We need a static seal between two flat, fine-turned 316 faces in a small gas valve. It is renewed each time the joint is opened.

Take the floor of the lower recess as datum. The recess is 18.5 mm across and 0.4 mm deep, with a 15.5 mm bore through its middle. The upper face is a flange 21.1 mm across, and it must come to rest 0.76 mm above the datum. A 15.45 mm pilot on that flange passes down through the seal.

The clamping nut gives 8 kN. Inside is gas at up to 48 bar or full vacuum, and the joint is baked at 315 °C. Only metal may touch the gas. Yearly need: 3,000, plus spares.

With polymers ruled out, the seal has to be metal that yields into both faces under 8 kN. I turn it from 316, which expands with the joint during bake-out, lap it and plate it with silver to fill fine turning marks.

The ring is 18 mm outside, 16 mm inside and 0.8 mm thick. Flat faces the full 1 mm wide would see 8,000/53 = 150 MPa, below the yield point of annealed 316, about 205 MPa. So the section tapers from 1 mm at mid-height to lands 0.3 mm wide on a 17 mm circle. These see 8,000/16 = 500 MPa. I allow each land 0.02 mm of crush, which brings the faces to 0.76 mm apart.

It clears the recess wall by 0.25 mm and the pilot by about the same, so it drops in by hand.

The part in FreeCAD (millimetres):

```python
"""Gasket. z = 0 is its mid-height, 0.4 mm above the recess floor before the nut crushes it."""

import FreeCAD as App
import Part
from FreeCAD import Vector

RECESS_D = 18.5
REGISTER_D = 15.5
GASKET_D, GASKET_W, GASKET_T, GASKET_LAND = (RECESS_D + REGISTER_D) / 2, 1, 0.8, 0.3
GASKET_OUT, GASKET_IN = ([((GASKET_D + side * GASKET_LAND) / 2, GASKET_T / 2), ((GASKET_D + side * GASKET_W) / 2, 0),
                          ((GASKET_D + side * GASKET_LAND) / 2, -GASKET_T / 2)] for side in (1, -1))


def turned(outline):
    """Revolves a closed outline of (r, z) points about the Z axis."""
    points = [Vector(r, 0, z) for r, z in outline]
    section = Part.Face(Part.makePolygon(points + points[:1]))
    return section.revolve(Vector(0, 0, 0), Vector(0, 0, 1), 360)


gasket = turned(GASKET_OUT + GASKET_IN[::-1])

result = gasket
Part.show(result)
```
